- Holds the filter layers of a robot vacuum's dust bin; the owner takes it out and washes it.
- Datum: floor under the robot's centre; y forward, z up.
- Layers, from below: mesh 0.3 mm, foam 2.2 when squeezed, pleated element 10, gasket 1.5 when squeezed. The bin lid's collar presses on the gasket at z 61.6 with about 6 N. Air flows upward.
- Two 10 mm wide clips hang from the lid at (±87.8, -93.7), facing inward at 32 degrees to x. Their 1.5 mm barbs hook under the frame at z 46.
- Two posts of the lid stand behind it at x ±12, front faces at y -129.6.
- The bin's front wall is at y -81; its sides are at x ±102.
- With the lid shut, the frame also rests on four ribs of the bin, tops at z 46: at x ±70 from the front wall back to y -85.2, and at x ±51 from y -126.7 to the rear wall. The rear ones keep the gasket's push from tipping it about the clips.
- Dust and water. 100,000 a year.

The frame gets wet, and it is clipped in and out by hand. PP puts up with both and moulds well in thin walls.

It is a six-sided tray, 186 wide and 47.5 deep, whose slanted flanks lie 0.15 to 0.45 mm inside the clips. Walls and floor are 1.6 mm.

The floor is at z 46 and the layers reach z 60.1 without the gasket. The rim ends at 60.6, 1 mm below the collar, so the gasket takes the push and not the plastic.

The floor is open for the air, apart from a 4.5 mm border and two 4 mm bars at x ±27 that carry mesh and foam. The barbs reach 1 mm under that border, so they bear on solid material. In front a strip 8 mm deep stays closed; the moulding's gate is there.

The sides narrow downward by 0.6 degrees, so the tray leaves the mould straight, without slides.

CAD program (build123d, mm):

```python
"""Filter frame."""

from build123d import *

SIDES = (1, -1)  # right, left
RIB = 1.6
DRAFT, DEEP_DRAFT = 1, 0.6
BIN_X = 105
FILTER, FILTER_Z, FILTER_TOP, FILTER_BAR_X = [(80, -81.8), (95, -106), (60, -129.3)], 46, 60.6, 27


def both(*points):
    """Points of the right half with their twins of the left."""
    return [(side * x, *rest) for side in SIDES for x, *rest in points]


def symmetric(*points):
    """A closed outline from the points of its right half."""
    return [*points, *[(-x, *rest) for x, *rest in points[::-1] if x]]


def shifted(line, distance):
    """An open run of points, moved sideways to its left."""
    ways = [(Vector(*b) - Vector(*a)).normalized() for a, b in zip(line, line[1:])]
    normals = [Vector(-way.Y, way.X) for way in ways]
    mitres = [(a + b) / (1 + a.dot(b)) for a, b in zip(normals[:1] + normals, normals + normals[-1:])]
    return [(x + mitre.X * distance, y + mitre.Y * distance) for (x, y), mitre in zip(line, mitres)]


def figure(*corners):
    """A sketch through corners (x, y) or (x, y, fillet radius)."""
    with BuildSketch() as sketch:
        Polygon(*[corner[:2] for corner in corners], align=None)
        for x, y, *radius in corners:
            if radius:
                fillet(sketch.vertices().sort_by_distance((x, y, 0))[0], radius[0])
    return sketch.face()


def drafted(sketch, start, end, angle=DRAFT, true_at=None):
    """The sketch extruded from the height start to end, narrowing toward end; it has its size at start, or at true_at."""
    prism = Solid.extrude(sketch.moved(Location((0, 0, start))), (0, 0, end - start))
    if not angle:
        return prism
    flanks = [face for face in prism.faces() if abs(face.normal_at().Z) < 0.5]
    return prism.draft(flanks, Plane((0, 0, start if true_at is None else true_at), z_dir=(0, 0, end - start)), angle)


def join(*features):
    add(list(features))


def cut(*features):
    add(list(features), mode=Mode.SUBTRACT)


def filter_corners(inset):
    right = shifted([(0, FILTER[2][1]), *FILTER[::-1], (0, FILTER[0][1])], inset)
    return symmetric(*[(*corner, 6 - inset) for corner in right[1:-1]])


def filter_plan(inset):
    return figure(*filter_corners(inset))


with BuildPart() as frame:
    join(drafted(filter_plan(0), FILTER_TOP, FILTER_Z, DEEP_DRAFT))
    cut(drafted(filter_plan(RIB), FILTER_TOP, FILTER_Z + RIB, DEEP_DRAFT))
    with BuildSketch(Plane.XY.offset(FILTER_Z)):
        add(filter_plan(4.5))
        with Locations(*both((FILTER_BAR_X, -100))):
            Rectangle(4, 100, mode=Mode.SUBTRACT)
        with Locations((0, FILTER[0][1])):
            Rectangle(2 * BIN_X, 16, mode=Mode.SUBTRACT)
    extrude(amount=RIB, mode=Mode.SUBTRACT)

result = frame.part
```
